- Upright between a tug's body and its tilting handle; also houses switches and wiring.
- Datum: floor below the drive axle, centre line; x rearward, z up.
- Foot: stands at z = 129 in a socket 91.6 wide inside, front face x = 291, top z = 305; M8 each side at x = 323.5, z = 160 and 285.
- Handle: neck 80 wide with a 2.5 mm washer each side, on an M12 bolt at x = 324, z = 936. Its tail sweeps a 29 mm radius.
- An M8 screw on the right, 50 mm from the hinge, locks three positions 17° apart; the middle one is 4° forward of straight down. A screw head of 8.5 mm, 37 mm from the hinge, must end the travel at 17° each way.
- Rear panel up to z = 902, with two switches side by side at z = 770, each 30 wide and 45 deep.
- Loads, one at a time: 250 N down on grips 294 mm behind the hinge; 250 N on the pad at the handle's end, along the neck toward the hinge, with the neck as low as 21° above level.

Wiring and switches need access from behind, so the column is a channel open to the rear: 3 mm S235, laser-cut, bent, and powder coated after its cross straps are welded in. It is 91 mm wide outside, which leaves 85 inside for neck and washers. Its 55 mm depth holds the switches.

The load on the grips bends it by about 78 N·m. The push along the neck bends it more: its level part, 250 × cos 21° = 233 N, acts 631 mm above the socket's top and gives about 147 N·m. At the flange tips the section is 4,650 mm³, so the stress is 17 MPa from the grips and 32 MPa from the push, far below the steel's yield of 235 MPa.

The front web ends at z = 904, below the neck's swinging tail. The flanges go on to z = 958 as ears for the hinge.

The right flange has three 8.4 mm lock holes, drilled in a jig after bending so that they match the handle. The lock screw takes 250 × 294 / 50 = 1,470 N, or 61 MPa of bearing in the 3 mm flange. Nearer the hinge, a curved slot 9 mm wide catches the stop screw's head, so the handle can't drop far while the lock is out.

The model, in FreeCAD:

```python
"""Column."""

import math
import FreeCAD as App
import Part
from FreeCAD import Vector

FLOOR_T = 4
SHEET = 3
BEND_R = {6: 8, 5: 5, 4: 4, 3: 3, 2: 2}  # inside radius for each thickness
CLEAR = {3: 3.4, 4: 4.5, 5: 5.5, 6: 6.6, 8: 9, 10: 11}  # clearance holes
FLOOR_Z = 125
DECK_Z = FLOOR_Z + FLOOR_T
COLUMN_X = 291
COLUMN_D = 55
COLUMN_W = 91
COLUMN_TOP = 904
COLUMN_BACK, COLUMN_MID = COLUMN_X + COLUMN_D, COLUMN_X + COLUMN_D / 2
HINGE_X = 324
HINGE_Z = 936
HINGE_HOLE = 12.3
TILT = 17
LOCK_R, LOCK_LEAN, LOCK_HOLE, TILT_STOP_R = 50, 4, 8.4, 37  # tilt lock and its stop, below the hinge

COLUMN_SCREWS = [(COLUMN_MID + 5, z) for z in (160, 285)]

Y = Vector(0, 1, 0)


def polar(r, angle):
    """A point at a radius from the hinge and an angle in degrees from the middle lock hole."""
    a = math.radians(angle + LOCK_LEAN)
    return Vector(HINGE_X - r * math.sin(a), 0, HINGE_Z - r * math.cos(a))


def channel(back, tips, width, t, height):
    """A U channel that opens from x = back toward x = tips."""

    def block(x, w, r):
        box = Part.makeBox(tips - back, w, height, Vector(x, -w / 2, 0))
        edges = [e for e in box.Edges if e.BoundBox.XMax < x + 1 and e.BoundBox.ZLength > 1]
        return box.makeFillet(r, edges)

    outer = block(back, width, BEND_R[t] + t)
    inner = block(back + t, width - 2 * t, BEND_R[t])
    return outer.cut(inner)


ear, front, arc = HINGE_X + 26, COLUMN_X + 2 * SHEET + 1, TILT - math.degrees((CLEAR[8] - 8.5) / 2 / TILT_STOP_R)

outline = [(COLUMN_X, DECK_Z), (COLUMN_BACK, DECK_Z), (COLUMN_BACK, COLUMN_TOP), (ear, COLUMN_TOP + 9), (ear, HINGE_Z + 22),
           (HINGE_X - 4, HINGE_Z + 22), (front, HINGE_Z), (front, COLUMN_TOP), (COLUMN_X, COLUMN_TOP)]
points = [Vector(x, -COLUMN_W, z) for x, z in outline]
side = Part.Face(Part.makePolygon(points + points[:1])).extrude(Y * (2 * COLUMN_W))
side = side.makeFillet(8, [e for e in side.Edges if e.BoundBox.YLength > 1 and e.BoundBox.ZMin > COLUMN_TOP + 1])

column = (
    channel(COLUMN_X, ear, COLUMN_W, SHEET, HINGE_Z + 22 - DECK_Z)
    .translated(Vector(0, 0, DECK_Z))
    .common(side)
)

# in the right flange; its ends stop the tiller
r_in, r_out = TILT_STOP_R - CLEAR[8] / 2, TILT_STOP_R + CLEAR[8] / 2
r_tip = math.hypot(TILT_STOP_R, CLEAR[8] / 2)
tip = arc + math.degrees(math.atan2(CLEAR[8] / 2, TILT_STOP_R))
slot = Part.Face(Part.Wire([
    Part.Arc(polar(r_in, -arc), polar(r_in, 0), polar(r_in, arc)).toShape(),
    Part.Arc(polar(r_in, arc), polar(r_tip, tip), polar(r_out, arc)).toShape(),
    Part.Arc(polar(r_out, arc), polar(r_out, 0), polar(r_out, -arc)).toShape(),
    Part.Arc(polar(r_out, -arc), polar(r_tip, -tip), polar(r_in, -arc)).toShape(),
])).extrude(Y * COLUMN_W)

# one for each of the tiller's three heights
locks = [Part.makeCylinder(LOCK_HOLE / 2, COLUMN_W, polar(LOCK_R, k * TILT), Y) for k in (-1, 0, 1)]

hinge = Part.makeCylinder(HINGE_HOLE / 2, 2 * COLUMN_W, Vector(HINGE_X, -COLUMN_W, HINGE_Z), Y)
screws = [Part.makeCylinder(CLEAR[8] / 2, 2 * COLUMN_W, Vector(x, -COLUMN_W, z), Y) for x, z in COLUMN_SCREWS]

result = column.cut([slot, hinge] + locks + screws)
Part.show(result)
```
